This part ties eleven uprights into one frame for a coiled glass capillary and carries the lowest turn. Measure from the coil's axis and the bench.

Each upright has two vertical legs of 1.4 mm stainless 304 wire, 10.8 mm apart, with their centres at radius 90 mm. Their feet reach radius 90.7 mm, and their heads overhang to 97 mm, starting 26.6 mm up. The 0.36 mm tube weaves in and out of the legs, and its lowest woven turn must be held with its underside 7.7 mm up. One more turn lies loose inside the legs, down to 7.2 mm, and has to draw inward freely. Two thin steel strips will hang from the underside of your part.

People squeeze the frame across with 2 N. The oven reaches 350 °C. The glass must find no edge. We build 20,000 frames a year, and every gram slows the heating.

A plain hoop of round wire gives the glass a smooth seat and adds only 7 g. Stainless 304 matches the legs, so it resistance welds to them and stands the oven.

It goes outside the legs. Inside, it would block the loose turn. Its mean radius is 91.4 mm, so its inner side just touches all 22 legs. It has to come on over the feet, because the heads are wider than it is.

The squeeze sets the wire size: 2 × 91.4 / π = 58 N·mm. In 1.4 mm wire that is 216 MPa, which drawn wire should bear; the softened weld zones need a test. In 1.0 mm wire it would be about 590 MPa, far past what the softened zones bear.

The wire is rolled to a circle, butt welded and dressed smooth. The seam sits between the two legs of one upright.

The model, in FreeCAD:

```python
"""Ring. The origin is its centre, on the coil's axis and 7 mm above the bench; Z points up."""

import FreeCAD as App
import Part
from FreeCAD import Vector

COIL_R = 90
WIRE_D = 1.4
RING_D = WIRE_D
RING_R = COIL_R + (WIRE_D + RING_D) / 2

ring = Part.makeTorus(RING_R, RING_D / 2)

result = ring
Part.show(result)
```
